The elbow of a robot arm is driven by a toothed belt on the arm's flank. The part wanted is the cover over that belt.

All places are given from the elbow's axis, along the line to the motor's axis, which is 187.4 mm away.

- Faced rim: a string round circles of 94 mm radius at the elbow and 64 mm at the motor.
- M4 threads in the rim: -87 and 244.5 mm on the line; 4 mm along, 87 mm to each side; 127 mm along, 67.5 mm to each side.
- Belt and pulleys stand up to 13 mm out of the rim's plane, within 27 mm of the line between the two axes. Keep 5 mm clear.
- Fixing points for a customer's cables: M4 at 66 and 93 mm along, 49 mm to each side, tight against oil.
- It meets knocks from workpieces and lathe doors. IP40.
- Quantity: 400 a year.

A flat lid 345 mm long would drum and dent. I crown the cover instead: the side rises 17 mm, rounds over by 22 mm, and the face climbs to 28 mm in the middle. The curve stiffens the 4 mm wall without ribs, and leaves at least 6.5 mm over the pulleys.

A crowned shape with bosses suits sand casting in A356, and 400 a year repays a pattern but not a die.

Six bosses carry the M4 screws down to the faced joint. Five heads bear 16 mm above it. At the narrow tip the sixth bears at 11 mm, where the cover's face is cut back by a slanting facet.

The cable threads lie in pairs on two flat pads, which stand 30 mm above the rim and give the fixings a level seat on the curved face. The holes are blind, 7.8 mm deep with 5 mm of thread, and each has a boss behind it.

The part in CadQuery (millimetres):

```python
"""Elbow cover.

The elbow's axis runs along Y through x = 0, z = 565. The line to the motor's axis runs down from it, 11 degrees off -Z toward -X.
The rim lies at y = -84, and the cover rises from it toward -Y.
"""

import math
import cadquery as cq

UPPER_ARM = 565
DRAFT = math.tan(math.radians(1.5))
STOCK = 2.5  # left on cast faces that are machined
PITCH, TAP_DRILL, CLEAR, SINK = 0.7, 3.3, 4.5, 8  # M4

BELT_TEETH, MOTOR_TEETH, DRIVEN_TEETH = 104, 26, 32
BELT_PITCH = 5


def pitch_radius(teeth):
    return teeth * BELT_PITCH / math.tau


def belt_run():
    """The distance between the pulleys."""
    r0, r1, centres = pitch_radius(DRIVEN_TEETH), pitch_radius(MOTOR_TEETH), BELT_TEETH * BELT_PITCH / 2
    for _ in range(20):
        slope = math.asin((r0 - r1) / centres)
        centres = (BELT_TEETH * BELT_PITCH - math.pi * (r0 + r1) - 2 * slope * (r0 - r1)) / (2 * math.cos(slope))
    return centres


COVER_WALL = 4
PAD_THREAD, PAD_BOSS = 5, 11  # the cable pads' holes are blind, with a boss behind each
J3_LEAN = math.radians(11)  # the belt leans back from the link
J3_CENTRES = belt_run()
ELBOW_RADIUS, MOTOR_RADIUS = 94, 64
BELT_SEAT = -84
BELT_CHEEK_SCREWS = [(-87, 0), (4, -87), (4, 87), (127, -67.5), (127, 67.5), (244.5, 0)]  # along, across
ELBOW_DOME = [(17, 0.45), (19.3, 1), (21.1, 2.5), (22, 4.7)], [(22, 4.7), (23.9, 17.5), (25.5, 30.3), (26.9, 43.1), (28, 56)]  # edge and crown: height, inset
ELBOW_COVER_GRIP = 11
ELBOW_PADS = [(66, -49), (93, -49), (66, 49), (93, 49)]
ELBOW_PAD_Y = BELT_SEAT - 30


def level(y):
    """A workplane that looks toward -Y, with its origin on the elbow's axis and its x toward the motor."""
    return cq.Workplane(cq.Plane(origin=(0, y, UPPER_ARM), xDir=(-math.sin(J3_LEAN), 0, -math.cos(J3_LEAN)), normal=(0, -1, 0)))


def cheek(y, inset=0):
    """The pear-shaped outline round the elbow and the motor."""
    r0, r1 = ELBOW_RADIUS - inset, MOTOR_RADIUS - inset
    c = (r0 - r1) / J3_CENTRES
    s = math.sqrt(1 - c**2)
    return (
        level(y)
        .moveTo(r0 * c, r0 * s)
        .threePointArc((-r0, 0), (r0 * c, -r0 * s))
        .lineTo(J3_CENTRES + r1 * c, -r1 * s)
        .threePointArc((J3_CENTRES + r1, 0), (J3_CENTRES + r1 * c, r1 * s))
        .close()
    )


def cheek_loft(rows, ruled=False):
    return cq.Workplane(obj=cq.Solid.makeLoft([cheek(y, by).val() for y, by in rows], ruled))


def dome(wall):
    edge, crown = ([(BELT_SEAT - h + wall, by + wall) for h, by in rows] for rows in ELBOW_DOME)
    side = cheek_loft([(BELT_SEAT + STOCK + bool(wall), wall - 0.1 - 0.1 * bool(wall)), edge[0]], ruled=True)
    facet = (
        cq.Workplane("YZ")
        .polyline([(BELT_SEAT - 30 + wall, 385), (BELT_SEAT - 40, 300), (BELT_SEAT - 10 + wall, 300)])
        .close()
        .extrude(300, both=True)
    )
    return side.union(cheek_loft(edge)).union(cheek_loft(crown)).cut(facet)


def bosses(start, end, places, radius=6.5):
    return level(start).pushPoints(places).circle(radius).extrude(start - end, taper=-math.degrees(math.atan(1.3 * DRAFT)))


def pad(across, radius=7):
    start = BELT_SEAT - 21
    height = start - ELBOW_PAD_Y
    foot = radius + 0.1 * height
    return (
        level(start)
        .center((66 + 93) / 2, across)
        .slot2D(93 - 66 + 2 * foot, 2 * foot)
        .workplane(offset=height)
        .slot2D(93 - 66 + 2 * radius, 2 * radius)
        .loft(ruled=True)
        .faces("<Y")
        .edges()
        .fillet(1.5)
    )


outside = dome(0).union(pad(-49)).union(pad(49))
room = (
    dome(COVER_WALL)
    .cut(bosses(BELT_SEAT + 5, BELT_SEAT - 28, BELT_CHEEK_SCREWS))
    .cut(bosses(ELBOW_PAD_Y + PAD_BOSS, ELBOW_PAD_Y, ELBOW_PADS, 4.5))
)

result = (
    outside.cut(room)
    # the rim's face
    .cut(cheek(BELT_SEAT, -6).extrude(-5))
    # counterbored clearance holes
    .copyWorkplane(level(BELT_SEAT - ELBOW_COVER_GRIP - 12))
    .pushPoints(BELT_CHEEK_SCREWS[-1:])
    .cboreHole(CLEAR, SINK, 12)
    .copyWorkplane(level(BELT_SEAT - 16 - 9))
    .pushPoints(BELT_CHEEK_SCREWS[:-1])
    .cboreHole(CLEAR, SINK, 9)
    # the cable pads' threads, M4
    .copyWorkplane(level(ELBOW_PAD_Y))
    .pushPoints(ELBOW_PADS)
    .cboreHole(TAP_DRILL, 4, PAD_THREAD, PAD_THREAD + 4 * PITCH)
)
```
